Left side of a 1:18 toy car: door, front fender and mirror in red. It moves 38 mm out and 21 mm forward, staying parallel, as the robot's arm. Datum: middle plane x = 0, rear axle y = 0 (front at −y), floor z = 0.
- Carried by two links on upright 2 mm steel pins at (29, −107) and (35.4, −110.6). The links lie above z = 27; the pin tips reach z = 22.9.
- Front wheel: tyre 31 mm across, x 35 to 45, axis at y = −133, z = 18. Its 2 mm pin turns in this part, with the head inside at x = 29.9; the wheel's hub starts at x = 36.2.
- A buffer on the chest stops it at x = 32.3, y −151 to −144.
- The rear body's fender starts at y = −40 at z = 41, its sill at y = −73.6 at z = 13.
- The car may be 110 mm wide.
- A child may squeeze it with up to about 26 N before the mechanism yields.
- 200,000 a year.

The outside is styled surface and the inside carries two hinges and a wheel, all in one red ABS moulding. It is drawn sideways, so fender, wheel well and wheel bore open along x. Only the two hinge bores stand upright; one slide forms both.

The door's skin is 1.6 mm thick. Left solid from x = 43 to 47, the fender would be about 4 mm thick above and behind the wheel, and its red face would sink as it cools. So would the rib along the sill: near its rear end, at y = −75, it and the skin would be solid from x = 41.4 to 45.7, over 4 mm thick. Both are therefore cored there from the inside, along x, to leave about 1.6 mm, and 2 mm at the rib's crest. In front of the wheel the fender is a rim about 3 mm wide and stays solid. Its foot, below z = 13, is about 4 mm wide and 4 mm thick, and may still sink slightly. So may a patch of about 2 by 5 mm where the corner of the link pins' shelf meets the fender, which stays solid too. A low rib behind the wheel ties the wheel well to the hollow fender's skin. The wheel well is a drum with 16.8 mm inner radius, 1.3 mm clear of the tyre. Its inner wall, 1.4 mm thick, ends at x = 32.3 and meets the buffer, so the door shuts on a stiff place.

The wheel's pin turns in a boss from x = 30 to 36, with 0.1 mm of play. A 6 mm bearing length keeps the wheel upright.

A shelf about 4 mm thick, with its top just under z = 27, takes both link pins. They are pressed in over its full thickness. A rib ties the shelf to the skin, since the whole arm hangs on it.

The mirror reaches x = 49.8 and sets the car's width at just under 100 mm.

The part in CadQuery (millimetres):

```python
"""Left door."""

import math
import cadquery as cq

WALL = 1.6
DRAFT = 0.8
GAP = 0.1
PIN_D = 2
KNURLED = 0.02
CLOSE = 0.1
FRONT_R = 15.5
HUB_X = 30
WHEELBASE = 133
FRONT_AXLE = (-WHEELBASE, FRONT_R + 2.5)  # the front tyres hang clear of the floor, so that the car pivots on its caster
DOOR_PIN, GUIDE_SHIFT = (29, -107), (6.4, -3.6)  # (x, y)
GUIDE_PIN = (DOOR_PIN[0] + GUIDE_SHIFT[0], DOOR_PIN[1] + GUIDE_SHIFT[1])
GUIDE_Z = 27
SIDES = (1, -1)


def polar(centre, radius, angle):
    return centre[0] + radius * math.cos(math.radians(angle)), centre[1] + radius * math.sin(math.radians(angle))


def inset(outline, by):
    corners = [complex(*p) for p in outline]
    hand = 1j if sum((a.conjugate() * b).imag for a, b in zip(corners, corners[1:] + corners[:1])) > 0 else -1j
    moved = []
    for a, b, c in zip(corners[-1:] + corners, corners, corners[1:] + corners[:1]):
        m, n = hand * (b - a) / abs(b - a), hand * (c - b) / abs(c - b)
        moved.append(b + by * (m + n) / (1 + (m * n.conjugate()).real))
    return [(p.real, p.imag) for p in moved]


def polyhedron(rings):
    """A solid from the corners of each of its faces."""
    faces = [cq.Face.makeFromWires(cq.Wire.makePolygon(ring, close=True)) for ring in rings]
    return cq.Workplane(obj=cq.Solid.makeSolid(cq.Shell.makeShell(faces)))


def prism(outline, root, tip, draft=DRAFT):
    """An outline (y, z) at x = root, extruded to x = tip with draft."""
    foot = [cq.Vector(root, y, z) for y, z in outline]
    top = [cq.Vector(tip, y, z) for y, z in inset(outline, abs(tip - root) * math.tan(math.radians(draft)))]
    return polyhedron([foot, top, *([foot[k - 1], foot[k], top[k], top[k - 1]] for k in range(len(foot)))])


def rectangle(u0, u1, v0, v1):
    return [(u0, v0), (u1, v0), (u1, v1), (u0, v1)]


def cone(at, d, root, tip):
    """A round boss along x with draft."""
    high = abs(tip - root)
    return cq.Workplane(obj=cq.Solid.makeCone(
        d / 2, d / 2 - high * math.tan(math.radians(DRAFT)), high,
        cq.Vector(root, *at), cq.Vector(1 if tip > root else -1, 0, 0)))


def faceted(corners):
    """The convex body that spans the corners."""
    points = [cq.Vector(*p) for p in corners]
    sides = {}
    for i, a in enumerate(points):
        for j, b in enumerate(points[:i]):
            for c in points[:j]:
                normal = (b - a).cross(c - a)
                if normal.Length < 1e-9:
                    continue
                normal = normal.normalized()
                heights = [(p - a).dot(normal) for p in points]
                if min(heights) > -1e-6 or max(heights) < 1e-6:
                    sides[tuple(k for k, h in enumerate(heights) if abs(h) < 1e-6)] = normal
    rings = []
    for members, normal in sides.items():
        ring = [points[k] for k in members]
        middle = sum(ring, cq.Vector(0, 0, 0)) * (1 / len(ring))
        u = (ring[0] - middle).normalized()
        v = normal.cross(u)
        rings.append(sorted(ring, key=lambda p: math.atan2((p - middle).dot(v), (p - middle).dot(u))))
    return polyhedron(rings)


def strap(a, ra, b, rb, w0, w1, draft):
    """Two round eyes and the web between them, from w0 to w1."""
    heading = math.degrees(math.atan2(b[1] - a[1], b[0] - a[0]))
    flank = 90 - math.degrees(math.asin((ra - rb) / math.hypot(b[0] - a[0], b[1] - a[1])))
    p, q, r = [polar(a, ra, heading + turn) for turn in (flank, 180, -flank)]
    s, t, u = [polar(b, rb, heading + turn) for turn in (-flank, 0, flank)]
    return (
        cq.Workplane("YZ", origin=(w0, 0, 0))
        .moveTo(*p)
        .threePointArc(q, r)
        .lineTo(*s)
        .threePointArc(t, u)
        .close()
        .extrude(w1 - w0, taper=draft)
    )


def turned(profile, at):
    """A body of revolution from points (radius, place along the axis, and a fillet if any)."""
    corners = [cq.Vector(x, at[0] + r, at[1]) for r, x, *_ in profile]
    section = cq.Face.makeFromWires(cq.Wire.makePolygon(corners, close=True))
    for corner, (_, _, *rounding) in zip(corners, profile):
        for r in rounding:
            section = section.fillet2D(r, [min(section.Vertices(), key=lambda v: (v.Center() - corner).Length)])
    return cq.Workplane(obj=cq.Solid.revolve(section, 360, cq.Vector(0, *at), cq.Vector(1, *at)))


def sections(rows, by):
    """The rows, moved into the material within their own planes."""
    grid = [[cq.Vector(x, y, z) for z, x in section] for y, section in rows]
    moved = []
    for i, row in enumerate(grid):
        moved.append([])
        for j, p in enumerate(row):
            along = grid[min(i + 1, len(grid) - 1)][j] - grid[max(i - 1, 0)][j]
            normals = [along.cross(row[k + 1] - row[k]).normalized() for k in (j - 1, j) if 0 <= k < len(row) - 1]
            step = (normals[0] + normals[-1]) * (by / (1 + normals[0].dot(normals[-1])))
            moved[-1].append(p + step - along * (step.y / along.y))
    return moved


def sheet(rows, outer, inner):
    """The wall between two depths under a lofted surface."""
    wires = [cq.Wire.makePolygon(a + b[::-1], close=True) for a, b in zip(sections(rows, outer), sections(rows, inner))]
    return cq.Workplane(obj=cq.Solid.makeLoft(wires))


FENDER_X = 32.3  # the inner face of the front fender
# y, and the section (z, x) from the top down
DOOR = [(-142, [(39.6, 40.6), (36.4, 44), (28, 44.8), (19, 45), (9, 45.2)]),
        (-122, [(39.4, 39.4), (35.2, 43.6), (27, 44.4), (18, 44.6), (9, 45)]),
        (-103, [(37, 39.2), (32.2, 43.4), (25, 43.9), (16, 43.8), (9, 44.6)]),
        (-80, [(39.4, 38.2), (34.8, 43.6), (28, 43.6), (19, 42.8), (9, 44)]),
        (-44, [(44.4, 36.4), (41, 45), (33, 43.6), (23, 42.8), (9, 44)])]
DOOR_PROFILE = [(-153.9, 6), (-150, 8.6), (-148, 10.6), (-113, 10.6), (-109.5, 12.9), (-74.3, 12.9), (-72, 22.3), (-67.6, 23.4), (-54.6, 37.4), (-48.6, 41),
                (-55, 43.2), (-55.2, 55), (-122, 55), (-124, 42.6), (-130, 42), (-138.7, 38.5), (-147, 33.4), (-151.3, 25.8), (-153, 19)]
WHEEL_HOUSE = [(0, FENDER_X), (18.1, FENDER_X, 3.4), (18.4, 43.4), (0, 43.4)]  # radius, x
FRONT_ARCH, FRONT_FENDER = (-WHEELBASE, 16), [(0, 43), (24.6, 43), (24.4, 43.6), (21, 46.9, 4), (0, 47)]
FENDER_LIP = [(23.4, 39), (24.9, 39), (24.5, 43.3), (23.2, 43.3)]
FENDER_CORE = [(0, 42.6), (22.6, 42.6), (22.5, 43.2), (20.3, 45.3, 2.4), (0, 45.3)]  # leaves a wall under the fender's face
CORE_PLAN = [(-149, 20), (-130, 6), (-100, 6), (-100, 22.6), (-113.6, 22.6), (-113.6, 27.2), (-100, 27.2), (-100, 45), (-149, 45)]  # spares the front rim and the shelf's corner
SILL_CORE = [(40.6, -88, 15.7), (40.6, -88, 17.8), (42.1, -88, 16.3), (42.1, -88, 16.5),
             (40.6, -71.5, 15.9), (40.6, -71.5, 20.6), (44.2, -71.5, 17.4), (44.2, -71.5, 17.6)]
WHEEL_WELL = [(0, 36), (2.6, 36), (2.8, 33.7), (16.8, 33.7, 2), (17.1, 48), (0, 48)]
MIRROR = [(41.4, -105.4, 41.4), (41.4, -102, 41.4), (42.6, -104.6, 44.6), (42.6, -102, 44.8), (45.4, -105.6, 40.2), (45.4, -101.6, 40), (45.2, -105.8, 43),
          (49.8, -102.8, 41.8), (49.6, -101.2, 41.8), (47.4, -103.4, 44.4), (47.4, -101.4, 44.6)]


def door():
    """The left one, with front fender, wheel well and mirror."""
    side = (
        sheet(DOOR, 0, WALL)
        .cut(cone(FRONT_ARCH, 48.4, 32, 43.1))
        .cut(prism(rectangle(-145, -126, 37, 44), 32, 43.1))
    )
    side = side.union(turned(FRONT_FENDER, FRONT_ARCH))
    lip_plan = (
        cq.Workplane("XY", origin=(0, 0, 28))
        .polyline([(43.4, -134), (41.4, -133.6), (39.6, -127), (39.3, -120), (40.4, -117), (43.4, -112.6)])
        .close()
        .extrude(16)
    )
    side = side.union(turned(FENDER_LIP, FRONT_ARCH).intersect(lip_plan))
    side = side.union(turned(WHEEL_HOUSE, FRONT_AXLE))
    side = side.union(cone(FRONT_AXLE, 11, 32.4, 26.3))
    # the forearm that runs back from the hub, a rib above it, and ribs on the fender's front
    side = side.union(prism([(-129.4, 13.4), (-115.9, 13.4), (-115.2, 18), (-116.4, 24.2), (-128, 24.2)], 35.6, 31.4, draft=3))
    side = side.union(prism(rectangle(-128.4, -115.8, 14.6, 18.4), 31.6, 30.6, draft=20))
    side = side.union(strap((-129.4, 30.6), 0.9, (-127, 26), 0.6, FENDER_X + GAP, FENDER_X - 0.3, 10))
    for z in (23.4, 25.4):
        side = side.union(faceted([(x, -152.1 + (z - 23.4) * 0.3 + dy, z + dz)
                                   for x, dy in ((43.1, -0.6), (46.2, -0.2), (43.1, 1), (46.2, 1)) for dz in (-0.45, 0.45)]))
    side = side.cut(prism([(-65, 36.9), (-56.6, 38.8), (-56.4, 39.9), (-64.4, 38.1)], 43.7, 46, draft=-10))  # handle
    side = side.union(faceted([(46.9, -112.4, 14), (46.9, -120, 14), (46.5, -114.4, 26), (46.5, -122, 29),
                               (43.6, -110.6, 13), (43.6, -121, 13), (43, -112.4, 33.4), (43, -126, 36)]))  # blade behind the wheel
    side = side.union(faceted([(42.8, -101, 15), (44.4, -101, 15.4), (42.4, -70, 21.6), (46, -70, 18.6), (45.9, -70, 16.4), (42.6, -70, 15)]))  # ribs of the sill
    side = side.union(faceted([(x, y, z) for y, inner in ((-114, 43.4), (-70, 42.6))
                               for x, z in ((inner, 10), (47.4, 10), (47.4, 14), (inner, 15.8))]))
    side = side.intersect(prism(DOOR_PROFILE, 24, 52))
    # hollows behind the fender's face, its foot and the sill's rib, open to the inside, so that the red face doesn't sink
    side = side.cut(turned(FENDER_CORE, FRONT_ARCH).intersect(prism(CORE_PLAN, 42, 47).cut(cone(FRONT_AXLE, 37.2, 47.5, 41.5))))
    side = side.cut(prism(rectangle(-113.8, -109, 9, 13.3), 42.4, 45.2))
    side = side.cut(faceted(SILL_CORE))
    side = side.cut(turned(WHEEL_WELL, FRONT_AXLE))
    side = side.cut(cone(FRONT_AXLE, 6.4, 26, HUB_X))
    side = side.cut(cq.Workplane("YZ", origin=(26, 0, 0)).pushPoints([FRONT_AXLE]).circle((PIN_D + CLOSE) / 2).extrude(11))
    side = side.union(prism(rectangle(-155.2, -152, 13.6, 18.6), 45.4, 46.8))  # tab on the fender's front edge
    side = side.union(prism(rectangle(-115.9, -101, 13.1, 14.5), 45.6, 36.6, draft=0.6))  # low rib that ties the wheel well to the fender's skin
    # mirror on its stalk
    side = side.union(faceted([(x, -103.4 + way * half, z)
                               for x, z, half in ((38.8, 36.2, 1.3), (41.6, 33.6, 1.26), (45.8, 41, 1.2), (42.6, 42, 1.25)) for way in SIDES]))
    side = side.union(faceted(MIRROR))
    # ribs, and the shelf that takes the pins of the two links
    for y in (-103.2, -100.2):
        side = side.union(faceted([(x, y + way * half, z)
                                   for x, z, half in ((38.6, 36.2, 0.6), (42.6, 31.4, 0.65), (42.6, 30, 0.65), (31, 30.6, 0.5), (31, 31.8, 0.5))
                                   for way in SIDES]))
    side = side.union(faceted([(x, y, z + lean * (43 - x) * 0.01)
                               for x, y in ((26.8, -105.4), (27.8, -104.6), (43, -104.3), (43, -113.4), (33, -113.1), (26.8, -108.6))
                               for z, lean in ((GUIDE_Z - 4.2, 1), (GUIDE_Z, -1))]))
    side = side.union(faceted([(x, y, z + lean * (43 - x) * 0.012)
                               for x, y in ((36, -105), (43, -105), (42.8, -76), (41.2, -76))
                               for z, lean in ((GUIDE_Z - 2.6, 1), (GUIDE_Z - 0.6, -1))]))
    pins = cq.Workplane("XY", origin=(0, 0, 19)).pushPoints([DOOR_PIN, GUIDE_PIN]).circle((PIN_D - KNURLED) / 2).extrude(9)
    return side.cut(pins)


result = door()
```
